Body and handle of a 60 A outdoor connector, IP67; it gets dropped. Datum: mouth centre, Z outward, hinge at +Y.
- Plug and cap: collar bore 71.5; keyway at -Y for a 6 x 3 key; two ramps 95.5 across, lugs on 85.5; cap gasket 84 x 66 on the mouth.
- Insert: flange 69.8, Z -70.5 to -73, with a key 7.3 wide that reaches Y -40 in the keyway; plate 64.2, rear face Z -76; terminal pockets to Z -105.2. Three 3 x 16 screws on radius 32.2 at 0, 144 and 216 degrees.
- Cap arm: 48 wide, on a 4 mm pin at Y 54.5, Z -42.5. Its spring's 1.5 mm leg rests at X 19, Z -57.
- Gland: grommet 55.5 x 10, squeezed to 8.55 by a 1.5 washer whose rear face is at Z -215; nut thread 58 x 2, ending at Z -229; 2.5 mm lock screw on radius 30.3.
- Loads: plug 275 N either way; leads 300 N.
- 5,000 a year.

The body must survive drops and insulate, so I mould it in unfilled flame-retardant PA6, which gives before it cracks. Walls are mostly 3 to 4.4 mm, and the handle narrows to about 57 mm for the hand.

The insert's plate rests on three bosses and two ribs, which take the 275 N push. The shoulder beside them lies 0.4 mm below the flange, so the screws clamp the plate and not the flange's edge. Pulling out puts about 120 N on the screw at 0 degrees.

A keyway 42 mm out at the mouth would put its corners at 42.24 mm, past the gasket's edge at 42, so the capped mouth would leak there and miss IP67. It therefore ends 40 mm out, which leaves the gasket about 1.75 mm of land beyond its corners and 1.5 mm at its sides. Draft brings it in to 39.4 mm at the insert's flange, where a key that reaches 40 mm would jam, so I ask the insert's designer to end the key at 39 mm. A plug's key, at most 38.75 mm out, still clears. The ridge over the keyway ends at 44 mm, which keeps the wall there at 4 to 4.6 mm. The ears are about 3.6 mm thick, bored 3.92 for a tight pin.

At the rear, a shelf with a 40 mm opening backs the grommet. Twenty notches in the end face let the nut be locked every 0.1 mm of its travel. The mould needs side slides for ears and ramps, and an unscrewing core for the thread.

The model, in FreeCAD:

```python
"""Housing."""

import FreeCAD as App
import Part
from FreeCAD import Vector
import math

DRAFT = math.tan(math.radians(0.5))
COLLAR_D = 71.5
KEYWAY_W = 8
KEYWAY_R = 40  # at the mouth; the corners stay under the cap's gasket, 84 across
SEAT_Z = -73
BARREL_R, STEP_Z, HANDLE_R, REAR_R, REAR_Z = 39.5, -76.5, 35.4, 32.6, -229
RIDGE_W, RIDGE_R = 15, 44
BAYONET_R = 95.5 / 2
BAYONET_Z, RAMP_Z, RAMP_START, RAMP_END, RAMP_STOP = -7, -9.5, 23, -2, 3.5  # the ramps' heights are estimates
LUG_W = 16
EAR_IN, EAR_OUT, HINGE_Y, HINGE_Z, HINGE_D = 24.4, 28, 54.5, -42.5, 4
EAR = [(20, -71), (45, -69.5, 3), (63.5, -48.5, 8), (61.5, -32.5, 4), (46.5, -29.5, 6), (20, -29.5)]
FIX_R = 32.2
FIX_ANGLES = (0, 144, 216)
RIB_ANGLES = (72, 288)
BOSS_D = 5.7
TAPPING_D = 3
PILOT_D = 2.4
PILOT_L = 15
PLATE_T = 3
PLATE_Z, SHOULDER_Z = SEAT_Z - PLATE_T, SEAT_Z - 0.4
NUT_THREAD_D = 58
THREAD_END_Z = -216
WASHER_T = 1.5
WASHER_Z = -215
GROMMET_SEAT_D = 55.4
GROMMET_T = 10
GROMMET_SQUEEZE = 1.45
SHELF_Z = WASHER_Z + WASHER_T + GROMMET_T - GROMMET_SQUEEZE
LOCK_R = 30.3
LOCK_ANGLE = -54
LOCK_D = 2.5
LOCK_NOTCHES = 20
SPRING_D = 1.5
SPRING_PITCH = 1.9
SPRING_TURNS = 20
SPRING_X, SPRING_FOOT_Y, SPRING_FOOT_Z = SPRING_TURNS * SPRING_PITCH / 2, 37.5, -57

ORIGIN, X, Z = Vector(0, 0, 0), Vector(1, 0, 0), Vector(0, 0, 1)
XZ = App.Rotation(X, 90)
YZ = App.Rotation(Vector(1, 1, 1), 120)


def outline(points):
    """A polygon; a corner with a third number is rounded to that radius."""
    corners = [Vector(p[0], p[1], 0) for p in points]
    count = len(points)
    ends = []
    for i, p in enumerate(points):
        corner = corners[i]
        if len(p) > 2:
            before = (corners[i - 1] - corner).normalize()
            after = (corners[(i + 1) % count] - corner).normalize()
            half = before.getAngle(after) / 2
            reach = p[2] / math.tan(half)
            middle = corner + (before + after).normalize() * (p[2] / math.sin(half) - p[2])
            ends.append((corner + before * reach, middle, corner + after * reach))
        else:
            ends.append((corner,))
    edges = []
    for i, end in enumerate(ends):
        if len(end) == 3:
            edges.append(Part.Arc(*end).toShape())
        edges.append(Part.LineSegment(end[-1], ends[(i + 1) % count][0]).toShape())
    return Part.Wire(edges)


def rectangle(x, y, width, height):
    """The corners of a rectangle about a centre, anticlockwise."""
    w, h = width / 2, height / 2
    return [(x - w, y - h), (x + w, y - h), (x + w, y + h), (x - w, y + h)]


def drafted(points, height, taper):
    """A convex, anticlockwise outline extruded along Z; a positive taper narrows it."""
    grow = -abs(height) * math.tan(math.radians(taper))
    far = []
    for i, p in enumerate(points):
        corner = Vector(p[0], p[1], 0)
        last, following = points[i - 1], points[(i + 1) % len(points)]
        u = (corner - Vector(last[0], last[1], 0)).normalize()
        v = (Vector(following[0], following[1], 0) - corner).normalize()
        corner = corner + (u - v) * (grow / u.cross(v).z)
        far.append((corner.x, corner.y) + tuple(r + grow for r in p[2:]))
    return Part.makeLoft([outline(points), outline(far).translated(Vector(0, 0, height))], True, True)


def turned(profile, arc=360):
    """A profile of (radius, z) revolved about Z, evenly to both sides of X."""
    face = Part.Face(outline(profile))
    face.Placement = App.Placement(ORIGIN, App.Rotation(Z, -(arc % 360) / 2) * XZ)
    return face.revolve(ORIGIN, Z, arc)


def polar(r, angle, z=0):
    return Vector(r * math.cos(math.radians(angle)), r * math.sin(math.radians(angle)), z)


def bayonet():
    """A flange with two gaps for the lugs, two ramps that end on a level land, and their stops."""
    flange = turned([(38, BAYONET_Z - 0.3), (BAYONET_R, BAYONET_Z), (BAYONET_R, BAYONET_Z + 2.5), (38, BAYONET_Z + 2.9)])
    ramp = Part.Face(outline([(RAMP_START, BAYONET_Z + 1), (RAMP_START, BAYONET_Z), (RAMP_END, RAMP_Z), (-LUG_W / 2, RAMP_Z), (-LUG_W / 2, RAMP_Z - RAMP_STOP),
                              (-LUG_W / 2 - 3, RAMP_Z - RAMP_STOP), (-LUG_W / 2 - 3, BAYONET_Z + 1)]))
    ramp.Placement = App.Placement(ORIGIN, YZ)
    ramp = ramp.extrude(Vector(BAYONET_R + 5, 0, 0))
    # the ramp's back follows its face
    back = Part.Face(outline([(RAMP_START, BAYONET_Z + 3), (-LUG_W / 2 - 6, BAYONET_Z + 3), (-LUG_W / 2, RAMP_Z + 3.5)]))
    back.Placement = App.Placement(ORIGIN, YZ)
    back = back.extrude(Vector(BAYONET_R + 5, 0, 0))
    gap = Part.makeBox(40, 40, 40, Vector(16, RAMP_START, -20))
    for turn in (0, 180):
        flange = flange.fuse(ramp.rotated(ORIGIN, Z, turn))
        flange = flange.cut(back.rotated(ORIGIN, Z, turn))
        flange = flange.cut(gap.rotated(ORIGIN, Z, turn))
    return flange.common(Part.makeCylinder(BAYONET_R, 40, Vector(0, 0, -20)))


def make_housing():
    seat_r, thread_r = COLLAR_D / 2 + DRAFT * SHOULDER_Z, NUT_THREAD_D / 2
    housing = turned([(0, 0), (BARREL_R, 0), (BARREL_R, -15), (43.5, -15.3), (43.5, -18, 1), (BARREL_R, -18.3, 1), (BARREL_R, STEP_Z, 3), (HANDLE_R, STEP_Z, 0.8), (HANDLE_R, -122, 400),
                      (28.3, -196.5, 12), (REAR_R + 0.2, -208, 12), (REAR_R - 0.4, REAR_Z + 3), (REAR_R, REAR_Z + 3), (REAR_R, REAR_Z, 0.8), (0, REAR_Z)])

    # over the keyway
    ridge = Part.makeBox(RIDGE_W, 10, 2.5 - SEAT_Z, Vector(-RIDGE_W / 2, -RIDGE_R, SEAT_Z - 2.5))
    ridge = ridge.makeFillet(2.5, [e for e in ridge.Edges if e.CenterOfMass.y < -RIDGE_R + 0.1 and e.CenterOfMass.z < -1])
    housing = housing.fuse(ridge).removeSplitter()
    top = max(housing.Faces, key=lambda f: f.CenterOfMass.z)
    housing = housing.makeChamfer(1.5, top.Edges)  # a narrow lip for the gasket
    housing = housing.fuse(bayonet())

    ear = drafted(EAR, EAR_IN - EAR_OUT - 1, -1)
    ear.Placement = App.Placement(Vector(EAR_OUT, 0, 0), YZ)
    ear = ear.makeFillet(1, max(ear.Faces, key=lambda f: f.CenterOfMass.x).Edges)
    between = Part.Face(Part.makePolygon([Vector(0, 0, -100), Vector(EAR_IN - DRAFT * HINGE_Y, 0, -100),
                                          Vector(EAR_IN + DRAFT * (80 - HINGE_Y), 80, -100), Vector(0, 80, -100), Vector(0, 0, -100)]))
    ear = ear.cut(between.extrude(Vector(0, 0, 100)))
    housing = housing.fuse([ear, ear.mirror(ORIGIN, X)])
    housing = housing.cut(Part.makeCylinder((HINGE_D - 0.08) / 2, 2 * EAR_OUT, Vector(-EAR_OUT, HINGE_Y, HINGE_Z), X))

    # two ribs seat the spring's leg
    for side in (-1, 1):
        rib = drafted(rectangle(SPRING_X + side * (SPRING_D + 2.2) / 2, SPRING_FOOT_Z, 1.6, 8), 6, -1)
        rib.Placement = App.Placement(Vector(0, SPRING_FOOT_Y, 0), XZ)
        housing = housing.fuse(rib)

    # notches for the lock screw's point
    r, inner, outer = (LOCK_D + 0.3) / 2, LOCK_R - 2, LOCK_R
    notch = Part.Face(Part.Wire([
        Part.LineSegment(Vector(inner, -r, REAR_Z), Vector(outer, -r, REAR_Z)).toShape(),
        Part.Arc(Vector(outer, -r, REAR_Z), Vector(outer + r, 0, REAR_Z), Vector(outer, r, REAR_Z)).toShape(),
        Part.LineSegment(Vector(outer, r, REAR_Z), Vector(inner, r, REAR_Z)).toShape(),
        Part.Arc(Vector(inner, r, REAR_Z), Vector(inner - r, 0, REAR_Z), Vector(inner, -r, REAR_Z)).toShape(),
    ])).extrude(Vector(0, 0, 2.4))
    housing = housing.cut([notch.rotated(ORIGIN, Z, LOCK_ANGLE + i * 360 / LOCK_NOTCHES) for i in range(LOCK_NOTCHES)])

    # rating panels
    panel = turned([(REAR_R - 0.6, REAR_Z + 3), (34, REAR_Z + 3), (34, -211), (REAR_R - 0.2, -211)], 80)
    housing = housing.cut([panel, panel.rotated(ORIGIN, Z, 180)])

    # the room inside
    room = turned([(0, 0), (COLLAR_D / 2 + 0.5, 0), (COLLAR_D / 2, -0.8), (seat_r, SHOULDER_Z), (32.5, SHOULDER_Z), (31.9, -122), (25, -196), (24.8, SHELF_Z + 3), (20.1, SHELF_Z + 3), (20, SHELF_Z),
                   (GROMMET_SEAT_D / 2, SHELF_Z), (GROMMET_SEAT_D / 2, THREAD_END_Z), (thread_r, THREAD_END_Z), (thread_r, REAR_Z), (0, REAR_Z)])
    room = room.fuse(drafted(rectangle(0, -KEYWAY_R + 6, KEYWAY_W + 1, 12), SHOULDER_Z, 0.5))

    # the insert's plate rests on three bosses and two ribs
    down = Vector(0, 0, -1)
    supports, holes = [], []
    for angle in FIX_ANGLES:
        seat = polar(FIX_R, angle, PLATE_Z)
        supports.append(Part.makeCone(BOSS_D / 2, BOSS_D / 2 + 100 * DRAFT, 100, seat, down))
        holes.append(Part.makeCylinder((TAPPING_D + 0.4) / 2, SHOULDER_Z - PLATE_Z, seat))
        holes.append(Part.makeCone((PILOT_D + 0.1) / 2, (PILOT_D - 0.15) / 2, PILOT_L, seat, down))
    for angle in RIB_ANGLES:
        rib = drafted(rectangle(FIX_R, 0, BOSS_D, 1.4), -100, -0.5)
        supports.append(rib.translated(Vector(0, 0, PLATE_Z)).rotated(ORIGIN, Z, angle))
    room = room.cut(supports).fuse(holes).removeSplitter()

    return housing.cut(room).removeSplitter()


result = make_housing()
Part.show(result)
```
